Front half of the insulating housing of a three-pole 690 V breaker, 4,000 a year; 12 kV impulse, arcs of 80 kA. Datum: middle (x), mounting face (z), front face (depth d).

Contacts and chutes need rooms 84 wide at x 0/±95, open at z 334; the rear half closes them at d 75 with ten M6 bolts. Earthed arms reach d 20, pins up to 15 off centre. An 8 mm insulating link continues inward within z 125–164, where a shutter guide is glued round it. A rubber stop sits at z 184–200. The closing spring's end reaches d 42 at z 72. Each pole's current sensor sends its leads forward from the rear half, under the chamber, at x 33.5 to 40 from the pole's middle and z 26–36; they end in plugs in hollows low in the front.

M6 fixings (x; z): shaft −47.5/33.5; 137.5/192.5 and ±136; 140/190, at d −8. Mechanism −73/59; 137/212. Opening springs ±121; 265. Shelf ±62; 284. Cover ±142; 301 and ±100; 25. Sides, x ±153 (d; z): brackets 55; 62/165, hood 30; 320. Chutes: d 7.5.

A fault pulls the shaft forward with 17 kN at one link.

Three chambers share one moulding, so the partitions are 95 − 84 = 11 mm thick. It is compression moulded in BMC, which withstands arcs and heat, round 29 brass M6 inserts. All are blind: no earthed screw enters a chamber.

The inserts under the shaft are 16 mm long. At the middle link, 17 kN puts 17 x 47.5/81 = 10 kN on the right inner support, 5 kN a screw, and 5,000/(π x 10 x 16) = 10 MPa on the insert's skin.

The earthed arms swing in pockets that end at depth 20.5. Only a slit 9.5 wide leads on, with 0.75 mm on each side of the link. A hollow 44 deep takes the closing spring's end.

The front wall is 15 thick, with panels sunk 4 mm between its ribs. At the joint, grooves take the rear half's tongues, and rebates 10.3 mm deep take its lapped edges; both lengthen the path for gas and creepage. The bolts' heads sit in wells.

The model, in build123d:

```python
"""Front case. x and z are the brief's; y = d + 80, so the front face lies at y = 80."""

from build123d import *

def row(count, pitch, middle=0):
    return [middle + (k - (count - 1) / 2) * pitch for k in range(count)]


def about(middle, width):
    return (middle - width / 2, middle + width / 2)


def grown(span, by):
    return (span[0] - by, span[1] + by)


SIDES = (-1, 1)
DRAFT, DEEP_DRAFT = 0.5, 1  # degrees, on mouldings
FLOOR_BLEND = 1
CLEAR = {3: 3.4, 4: 4.5, 5: 5.5, 6: 6.6, 8: 9, 10: 11}  # clearance holes
INSERT, SHAFT_INSERT, INSERT_TIP = (8.5, 10), (10, 16), 2  # M6 brass inserts, moulded into the case: diameter, length; room behind them
INSERT_WAIST = (1.5, (3, 6))  # off the diameter, and span, of the groove that the compound fills
POLES = row(3, 95)
CASE_FRONT = 80
CASE_SPLIT = 155
CASE_X, CASE_Z = about(0, 294), (18, 332)
SEAT_X = 153  # side bosses for the brackets and the hood
SEAT_Z, SEAT_W = 334, 92  # the flat top, on which the flange of each arc chute seals
CHAMBER_W, CHAMBER_Y, CHAMBER_FLOOR = 84, (95, 205), 42
NICHE_Y, NICHE_Z, NICHE_WALL = 124, (44, 99), 6  # hollows low in the front; the middle one takes the closing spring
NICHES_X = [(-137, -84), (-78, 57), (63, 137)]
ARM_POCKETS, ARM_POCKET_Z = (26, 34, 26), (118, 173)  # blind, for the earthed arms: widths, of which the middle one clears the crank pin
ARM_POCKET_Y, ARM_POCKET_WALL = 100.5, 4
LINK_SLIT, LINK_SLIT_Z = 9.5, (125.5, 163.5)  # in a pocket's floor
SHUTTER_Y = ARM_POCKET_Y + ARM_POCKET_WALL
SHUTTER_W = 18
SHUTTER_GUIDE_W = 26
SHUTTER_GUIDE_Z = (110, 170)
SHUTTER_GUIDE_SUNK = 1
PAD_W, PAD_Z, PAD_SUNK = 64, (184, 200), 2  # rubber pads on the chambers' front wall
RIB_X, RIB_Z, RIB_H, SIDE_BOLT_X = (137.3, 152.7), (30, 113, 240), 19, 146.5
PARTITIONS = row(2, 95)
SIDE_BOLTS = [(s * SIDE_BOLT_X, z) for s in SIDES for z in RIB_Z]
FLOOR_BOLTS, PARTITION_BOLTS = ([(x, z) for x in PARTITIONS] for z in (RIB_Z[0], 225))
CASE_BOLTS = SIDE_BOLTS + FLOOR_BOLTS + PARTITION_BOLTS  # through both halves, to nuts
BOLT_SEAT, BOLT_WELL, BOLT_BOSS, BOLT_SPIGOT = CASE_FRONT + 9, 13, 20, 13
LIP_T, LIP_L = 3, 10  # the outer walls lap, and so do the spigots round the partitions' bolts
TONGUE, TONGUE_Z = 4, (48, 326)
CORE_W, LOW_CORE_W, FLOOR_CORE_Z, BOSS_D = 76, 61, (23, 37), 14  # hollows under the chambers; bosses in them
FRONT_PANELS = [*[(about(x, CORE_W), (226, 254)) for x in POLES], (about(0, CORE_W), (207, 219)),  # sunk between the ribs of the walls
                *[(about(x, width), (261, 312)) for x, width in zip(row(3, 93), (34, CORE_W, 34))]]
DUCT_X, DUCT_Z, RISER_X = (33.5, 40), (26, 36), (26, 40.5)
BRACKET_SCREWS = [(y, z) for y in (135, 195) for z in (62, 165)]
HOOD_SCREWS = [(y, 320) for y in (110, 195)]
COVER_SCREWS = [(s * 142, 301) for s in SIDES]
COVER_LUGS = [(s * 100, 25) for s in SIDES]
CHUTE_SCREWS = (87.5, 212)
POLE_AXIS = (55, 165)
FRAME_X = (-56, 42)  # between the plates of the mechanism
BEARING_X = 130
BEARING_T = 12
BEARING_EARS = 50
STAYS_X = grown(FRAME_X, -8.5)
STAY_EARS = 55
FOOT_Y = 72
FOOT_BOSS = (16, 20)
BEARING_SCREWS = [(x, z) for x in row(2, 2 * BEARING_X + BEARING_T) for z in row(2, BEARING_EARS, POLE_AXIS[1])]
STAY_SCREWS = [(x, z) for x in STAYS_X for z in row(2, STAY_EARS, POLE_AXIS[1])]
FOOT_SCREWS = BEARING_SCREWS + STAY_SCREWS
OPENING_X = 121
ANCHOR_SCREW_Z = 265
ANCHOR_SCREWS = [(s * OPENING_X, ANCHOR_SCREW_Z) for s in SIDES]
PLATE_T = 4
FRAME_OUT = grown(FRAME_X, PLATE_T)
FRAME_SCREWS = [(x, z) for x in grown(FRAME_OUT, 13) for z in (137, 212)]
SHELF_SCREWS = [(s * 62, 284) for s in SIDES]
CUT = Mode.SUBTRACT
STANDING = (Align.CENTER, Align.CENTER, Align.MIN)
AXES = {"x": (1, 0, 0), "y": (0, 1, 0), "z": (0, 0, 1)}


def plane(axis, at):
    """The sketch plane across an axis; its coordinates are (y, z), (x, z) or (x, y)."""
    return {"x": Plane.YZ.offset(at), "y": Plane.XZ.offset(-at), "z": Plane.XY.offset(at)}[axis]


def boxes(*spans, radius=0):
    """Rectangles, each from its two spans."""
    with BuildSketch() as sketch:
        for u, v in spans:
            with Locations((sum(u) / 2, sum(v) / 2)):
                if radius:
                    RectangleRounded(abs(u[1] - u[0]), abs(v[1] - v[0]), radius)
                else:
                    Rectangle(abs(u[1] - u[0]), abs(v[1] - v[0]))
    return sketch.sketch


def circles(diameter, *centres):
    with BuildSketch() as sketch:
        with Locations(*(centres or [(0, 0)])):
            Circle(diameter / 2)
    return sketch.sketch


def pad(axis, start, end, sketch, draft=0, mode=Mode.ADD, blend=0):
    """Extrudes a sketch along an axis from start to end. On a moulding it narrows by the draft (widens, if that is negative), and the blend rounds its far end."""
    base, way = plane(axis, start), Vector(AXES[axis]) * (1 if end > start else -1)
    prisms = extrude(sketch.moved(base.location).faces(), amount=abs(end - start), dir=way, mode=Mode.PRIVATE if draft else mode)
    if draft:
        neutral, depth = Plane(base.origin, z_dir=way), Axis(base.origin, way)
        tapers = [prism.draft(prism.faces().filter_by(base, reverse=True), neutral, draft) for prism in prisms.solids()]
        add([taper.fillet(blend, taper.faces().sort_by(depth)[-1].edges()) if blend else taper for taper in tapers], mode=mode)


def pocket(axis, start, end, sketch, draft=0, blend=0):
    pad(axis, start, end, sketch, draft, CUT, blend)


def insert_blank(sizes):
    """Two knurled bands and a waist; its mouth is on z = 0."""
    (outside, length), (waist, (start, end)) = sizes, INSERT_WAIST
    with BuildPart() as blank:
        for diameter, span in ((outside, (0, start)), (outside - waist, (start, end)), (outside, (end, length))):
            pad("z", *span, circles(diameter))
    return blank.part


FRONT_INSERTS = FRAME_SCREWS + SHELF_SCREWS + COVER_SCREWS + COVER_LUGS + ANCHOR_SCREWS
SIDE_INSERTS = BRACKET_SCREWS + HOOD_SCREWS


def at_poles(spots):
    return [(x + u, v) for x in POLES for u, v in spots]


def chambers(width, height, radius=3):
    return boxes(*[(about(x, width), height) for x in POLES], radius=radius)


def floor_cores(width):
    """Hollows in the floor, between the lowest bolts."""
    return chambers(width, FLOOR_CORE_Z)


def ducts(across, height):
    return boxes(*[([x + u for u in across], height) for x in POLES], radius=2)


def boss_spots(end):
    """The inserts in the sides and in the top of the half that ends here."""
    rear = end > CASE_SPLIT
    return [spot for spot in SIDE_INSERTS if (spot[0] > CASE_SPLIT) == rear], at_poles([(0, CHUTE_SCREWS[rear])])


def case_half(end):
    """What both halves share: the body with its bolt ribs, the bosses for brackets and hood, and the seat of the arc chutes."""
    sides, _ = boss_spots(end)
    pad("y", CASE_SPLIT, end, boxes((CASE_X, CASE_Z), radius=3), DRAFT)
    pad("y", CASE_SPLIT, end, boxes(*[([s * x for x in RIB_X], about(z, RIB_H)) for s in SIDES for z in RIB_Z], radius=4), DRAFT)
    for s in SIDES:
        pad("x", s * (CASE_X[1] - 2), s * SEAT_X, circles(16, *sides), 2)
    pad("z", CASE_Z[1] - 2, SEAT_Z, boxes((grown((POLES[0], POLES[-1]), SEAT_W / 2 + 0.5), (CASE_SPLIT, end))))


def partition_bosses(wall):
    pad("y", CASE_SPLIT, wall, circles(BOLT_BOSS, *PARTITION_BOLTS), -DRAFT)


def case_lips(wider=0):
    """Where the outer walls of the halves lap."""
    inside = POLES[-1] + CHAMBER_W / 2
    return boxes(*[([s * x for x in grown((inside, inside + LIP_T), wider)], grown(TONGUE_Z, wider)) for s in SIDES])


def bolt_holes(start, end):
    """They widen from the middle to both ends."""
    for mouth in (start, end):
        pocket("y", (start + end) / 2, mouth, circles(CLEAR[6], *CASE_BOLTS), -DRAFT)


def insert_room(sizes):
    """An insert, and the room for the screw's tip behind it."""
    with BuildPart() as room:
        add(insert_blank(sizes))
        Cylinder(3, sizes[1] + INSERT_TIP, align=STANDING)
    return room.part


def insert_rooms(end):
    sides, tops = boss_spots(end)
    rooms = copies(insert_room(INSERT), [facing("x", -s, s * SEAT_X, spot) for s in SIDES for spot in sides] + spots("z", -1, SEAT_Z, tops))
    if end == CASE_FRONT:
        rooms += copies(insert_room(INSERT), spots("y", 1, CASE_FRONT, FRONT_INSERTS)) + copies(insert_room(SHAFT_INSERT), spots("y", 1, FOOT_Y, FOOT_SCREWS))
    return rooms


def shutter_rails(wider=0, middles=(0,)):
    return boxes(*[([x + s * u for u in grown((SHUTTER_W / 2 + 0.5, SHUTTER_GUIDE_W / 2), wider)], grown(SHUTTER_GUIDE_Z, wider)) for x in middles for s in SIDES])


def front_moulding():
    behind, post = SHUTTER_Y, about(COVER_SCREWS[0][1], RIB_H)
    pockets = [about(x, width) for x, width in zip(POLES, ARM_POCKETS)]
    wells = [(about(x, BOLT_WELL) if abs(x) < SIDE_BOLT_X else about(x + x / abs(x) * BOLT_WELL / 2, 2 * BOLT_WELL), about(z, BOLT_WELL)) for x, z in CASE_BOLTS]
    with BuildPart() as case:
        case_half(CASE_FRONT)
        # Bosses round the inserts of the cover posts, and under the pole shaft's supports
        for s in SIDES:
            pad("x", s * (CASE_X[1] - 2), s * RIB_X[1], boxes((about(CASE_FRONT, 2 * RIB_H), post), radius=6), 2)
        pocket("y", CASE_FRONT, CASE_FRONT - RIB_H, boxes((about(0, 2 * SEAT_X), post)))
        pad("y", FOOT_Y, CASE_FRONT, boxes(*[(about(x, FOOT_BOSS[0]), about(z, FOOT_BOSS[1])) for x, z in FOOT_SCREWS], radius=4), -DEEP_DRAFT)
        pocket("y", CASE_SPLIT, CHAMBER_Y[0], chambers(CHAMBER_W, (NICHE_Z[1] + NICHE_WALL, SEAT_Z + 6)), DRAFT)
        pocket("y", CASE_SPLIT, NICHE_Y + NICHE_WALL, chambers(CHAMBER_W, (CHAMBER_FLOOR, NICHE_Z[1] + 20)), DRAFT)
        partition_bosses(CHAMBER_Y[0])
        pocket("y", CASE_SPLIT, NICHE_Y + NICHE_WALL, floor_cores(LOW_CORE_W), DRAFT)
        pocket("y", CASE_FRONT, NICHE_Y, floor_cores(CORE_W) + ducts(RISER_X, (DUCT_Z[0], NICHE_Z[0] + 5)) - boxes(*[(about(x, BOSS_D), (0, z + BOSS_D / 2)) for x, z in COVER_LUGS], radius=4), DRAFT)
        pocket("y", CASE_FRONT, NICHE_Y, boxes(*[(x, NICHE_Z) for x in NICHES_X], radius=3), DRAFT)
        # Pockets for the pole arms; only the insulating links enter the chambers
        pad("y", CHAMBER_Y[0], behind, boxes(*[(grown(x, ARM_POCKET_WALL), (NICHE_Z[1] + 2, ARM_POCKET_Z[1] + ARM_POCKET_WALL)) for x in pockets], radius=3), 2)
        pocket("y", CASE_FRONT, ARM_POCKET_Y, boxes(*[(x, ARM_POCKET_Z) for x in pockets], radius=3), DRAFT, FLOOR_BLEND)
        pocket("y", ARM_POCKET_Y, behind, chambers(LINK_SLIT, LINK_SLIT_Z, 1), -DRAFT)
        pocket("y", CHAMBER_Y[0] - PAD_SUNK, CHAMBER_Y[0], chambers(PAD_W + 1, grown(PAD_Z, 0.5), 0.5), -2)
        pocket("y", CASE_FRONT, CASE_FRONT + 4, boxes(*FRONT_PANELS, radius=4), 2)
        pocket("y", behind, behind - SHUTTER_GUIDE_SUNK, shutter_rails(0.15, POLES), 2)
        pocket("y", CASE_SPLIT, NICHE_Y, ducts(DUCT_X, DUCT_Z), DRAFT)
        # The joint: grooves, rebates and sockets for the rear half, and the bolts with their sunk heads
        pocket("y", CASE_SPLIT, CASE_SPLIT - TONGUE - 0.3, boxes(*[(about(x, TONGUE + 0.3), grown(TONGUE_Z, 0.2)) for x in PARTITIONS]), 2)
        pocket("y", CASE_SPLIT, CASE_SPLIT - LIP_L - 0.3, case_lips(0.3) + circles(BOLT_SPIGOT + 0.6, *PARTITION_BOLTS), DEEP_DRAFT)
        pocket("y", BOLT_SEAT, CASE_FRONT, boxes(*wells, radius=6), -DEEP_DRAFT)
        bolt_holes(BOLT_SEAT, CASE_SPLIT)
    return case.part


def facing(axis, way, at, spot=(0, 0)):
    """A place on a plane across an axis; its z points along the axis (1) or against it (-1)."""
    return plane(axis, at).location * Pos(*spot) * Rot(0, 0 if (way > 0) != (axis == "y") else 180, 0)


def spots(axis, way, at, points):
    return [facing(axis, way, at, point) for point in points]


def copies(piece, places):
    return [place * piece for place in places]


moulding = front_moulding()
end = CASE_FRONT

with BuildPart() as case:
    add(moulding)
    add(insert_rooms(end), mode=CUT)

result = case.part
```
